Back half of the inner body of an eight-channel pipette head. A cover closes it on the plane of the channel axes. Sizes in mm; y is up from the cylinder flanges' seat.
- Cover: 1.45 pilot holes at x ±9, y 44.6 and x ±38.3, y 1.2, for 1.7 x 6 tapping screws with heads 3.2 across.
- Eight cylinders, 9 pitch: barrel 7.3, flange 8.5 x 1.5, throat 7.05 at the flange, tapering to 6.8 at its end, y 14.2. Each rises 0.7, then stops. Springs, 8.5 across, press them down from y 12.1.
- Piston stems, 3 across; their pushbar must stop at y 16.3.
- Two guide shafts, 2.5 x 43, at x ±38.3 from y 3.1, held without play. The pushbar's guide, 4.7 across, slides on one of them between y 4.9 and 44.2.
- Neck tube: 9.2, with flats 7.2 apart at y 43.6 to 45.6; fixed.
- An outer case slides over it: 85.3 wide, 5.85 deep from the plane, resting against the foot at y -1.3. It slides down 6, until its neck sleeve, 15.4 inside, meets the top at y 47.4. A spring round the neck, 12.6 inside, pushes it back from there.
- Tip loading: 80 N upwards.
- Autoclaved at 121 °C. 10,000 a year.

One moulding has to place cylinders, shafts and neck relative to each other, and keep doing so after steam. Glass-filled PP is stiff enough and stands 121 °C.

The tray is 84.4 mm wide, 0.45 mm clear of the case on each side, and 5.7 mm deep with a 1.3 mm floor. The 4.4 mm left inside clears the flanges' 4.25 mm radius.

Two rails cross it. The lower one seats the springs at y 12.1. The upper one, 1.3 mm thick, does two jobs: its underside stops the cylinders after 0.7 mm, and its top stops the pushbar. The springs pass part of the 80 N to the lower rail. Even if the upper one and the cover's took it all, its root would see 40 N x 2.4 mm over 20.8 mm³, about 5 MPa.

Half-round seats are 0.04 mm under size for shafts and neck, so closing the cover grips them. A 1.9 mm web enters the neck's flats and holds it against turning and pulling.

Four screws enter from this side. Their heads sink into counterbores, where the sliding case can't catch them.

The part in build123d (millimetres):

```python
"""Carrier. Here y is 0 at 68.4 above the flanges' seat, which lies at y -68.4; z runs from the plane of the channel axes to the tray's floor."""

from build123d import *

DRAFT = 0.6
PLAY = 0.1
CHANNELS, PITCH = 8, 9  # pitch 9 of a 96-well plate
CHANNEL_X = [PITCH * (i - (CHANNELS - 1) / 2) for i in range(CHANNELS)]
METER = 15.3
BLOW_OUT = 2.2
SPARE, OVERRUN = 0.5, 0.4  # spare travel of the pistons' drive at each end, and the pushbar's beyond it
STROKE = METER + BLOW_OUT + 2 * SPARE
PILOT_D = 1.45
CLEAR_D = 2
COUNTERBORE_D = 3.5
SEAT_BOSS_D = 5.7
HEAD_SEAT = 1.6
MOUTH_Y = -54.2
FLANGE = 1.5
BARREL_D = 7.3
THROAT_D = 7.05
CONE_GIVE = 0.7
STEM_D = 3
PUSHBAR_Y = -27.2
PUSHBAR_HEIGHT = 6
SHAFT_X, SHAFT_Y, SHAFT_D, SHAFT_LENGTH, SHAFT_SEAT = 38.3, -65.3, 2.5, 43, 1.6
GUIDE_D = 4.7
CARRIER_HALF, CARRIER_TOP, CARRIER_FOOT, CARRIER_DEPTH, CARRIER_WALL, GRIP = 42.2, -21, -69.7, 5.7, 1.3, 0.04
RAIL_Y, CONE_SPRING_Y, FLANGE_Y = PUSHBAR_Y - PUSHBAR_HEIGHT - STROKE - OVERRUN, -56.3, CARRIER_FOOT + CARRIER_WALL + FLANGE
CARRIER_SCREWS = [(side * x, y) for x, y in ((9, -23.8), (SHAFT_X, -67.2)) for side in (-1, 1)]
NECK_D = 9.2
NECK_FLATS = 7.2
FLATS_Y = (-24.8, -22.8)


def across(y):
    """The plane square to the pipette's axis at y, facing up."""
    return Plane((0, y, 0), x_dir=(1, 0, 0), z_dir=(0, 1, 0))


def span(u0, u1, v0, v1, radius=0):
    """A rectangle in the open sketch, given by its edges."""
    with Locations(((u0 + u1) / 2, (v0 + v1) / 2)):
        RectangleRounded(u1 - u0, v1 - v0, radius) if radius else Rectangle(u1 - u0, v1 - v0)


def turned(*profile):
    """The solid of a profile of (radius, y) about the pipette's axis."""
    with BuildPart() as part:
        with BuildSketch():
            Polygon(*profile, align=None)
        revolve(axis=Axis.Y)
    return part.part


def round_bar(d, y0, y1):
    return turned((0, y0), (d / 2, y0), (d / 2, y1), (0, y1))


def screw_holes(plane, places, depth, seat=None, pilot=PILOT_D):
    """Pilot holes from a parting plane, or with a seat, clearance holes and counterbores."""
    with BuildPart() as part:
        with BuildSketch(plane.offset(-1)), Locations(*places):
            Circle((CLEAR_D if seat else pilot) / 2)
        extrude(amount=(seat or depth) + 1, taper=DRAFT)
        if seat:
            with BuildSketch(plane.offset(seat)), Locations(*places):
                Circle(COUNTERBORE_D / 2)
            extrude(amount=15, taper=-DRAFT)
    return part.part


def carrier_outline(side=0, end=0):
    half, foot, top = CARRIER_HALF - side, CARRIER_FOOT + end, CARRIER_TOP - end
    edge = [(half - 1.2, foot), (half, foot + 8), (half, top)]
    with BuildSketch() as sketch:
        Polygon(*edge, *[(-x, y) for x, y in reversed(edge)], align=None)
        fillet(sketch.vertices(), 2.5)
    return sketch.sketch


seat = HEAD_SEAT

inner, room, rail = CARRIER_HALF - 1.1, CARRIER_DEPTH - CARRIER_WALL, SHAFT_X - GUIDE_D / 2 - 0.2
with BuildPart() as part:
    extrude(carrier_outline(), amount=CARRIER_DEPTH, taper=DRAFT)
    fillet(part.edges().group_by(Axis.Z)[-1], 1.5)
    with BuildSketch():
        span(-inner, inner, SHAFT_Y + SHAFT_SEAT, CARRIER_TOP - CARRIER_WALL, 1)
        span(-rail - 0.3, rail + 0.3, CARRIER_FOOT + CARRIER_WALL, SHAFT_Y + SHAFT_SEAT)
        with Locations(*[(x, SHAFT_Y + SHAFT_LENGTH) for x in (-SHAFT_X, SHAFT_X)]):
            Rectangle(8, 2 * SHAFT_SEAT, mode=Mode.SUBTRACT)
        with Locations((0, CARRIER_SCREWS[0][1])):
            SlotCenterToCenter(2 * CARRIER_SCREWS[1][0], SEAT_BOSS_D, mode=Mode.SUBTRACT)
            Rectangle(2 * CARRIER_SCREWS[1][0] + SEAT_BOSS_D, 2, align=(Align.CENTER, Align.MIN), mode=Mode.SUBTRACT)
    extrude(amount=room, taper=DRAFT, mode=Mode.SUBTRACT)
    floor = part.edges().filter_by_position(Axis.Z, room - PLAY, room + PLAY)
    fillet(floor.filter_by_position(Axis.Y, SHAFT_Y, CARRIER_TOP), CARRIER_WALL / 2)  # the foot stays square for the cylinders' flanges
    with BuildSketch():  # one rail stops pushbar and cylinders, the other seats the cone springs
        span(-rail, rail, MOUTH_Y + CONE_GIVE + 0.04, RAIL_Y - 0.04)
        span(-rail, rail, CONE_SPRING_Y, CONE_SPRING_Y + CARRIER_WALL)
    extrude(amount=room, taper=-DRAFT)
    add(split(round_bar(2 * CARRIER_DEPTH + 0.6, CARRIER_TOP - CARRIER_WALL + 0.1, CARRIER_TOP + 5), Plane.XY, mode=Mode.PRIVATE))
    add([round_bar(NECK_D - GRIP, FLATS_Y[1] - 0.05, 0), round_bar(NECK_D - GRIP, PUSHBAR_Y, FLATS_Y[0] + 0.05)], mode=Mode.SUBTRACT)
    with BuildSketch(across(FLATS_Y[0])):
        Circle((NECK_D - GRIP) / 2)
        Rectangle(NECK_FLATS + PLAY, 2 * NECK_D, mode=Mode.INTERSECT)
    extrude(amount=FLATS_Y[1] - FLATS_Y[0], mode=Mode.SUBTRACT)
    with Locations(*[(x, 0) for x in CHANNEL_X]):
        add(round_bar(STEM_D + 0.6, MOUTH_Y, RAIL_Y + 1), mode=Mode.SUBTRACT)
        add(round_bar(THROAT_D - 0.05, CONE_SPRING_Y - 1, MOUTH_Y), mode=Mode.SUBTRACT)
        add(round_bar(BARREL_D + PLAY, CARRIER_FOOT - 1, FLANGE_Y), mode=Mode.SUBTRACT)
    with Locations((-SHAFT_X, 0), (SHAFT_X, 0)):
        add(round_bar(SHAFT_D - GRIP, SHAFT_Y - PLAY, SHAFT_Y + SHAFT_LENGTH + PLAY), mode=Mode.SUBTRACT)
    add(screw_holes(Plane.XY, CARRIER_SCREWS, CARRIER_DEPTH + 1, seat), mode=Mode.SUBTRACT)

result = part.part
```
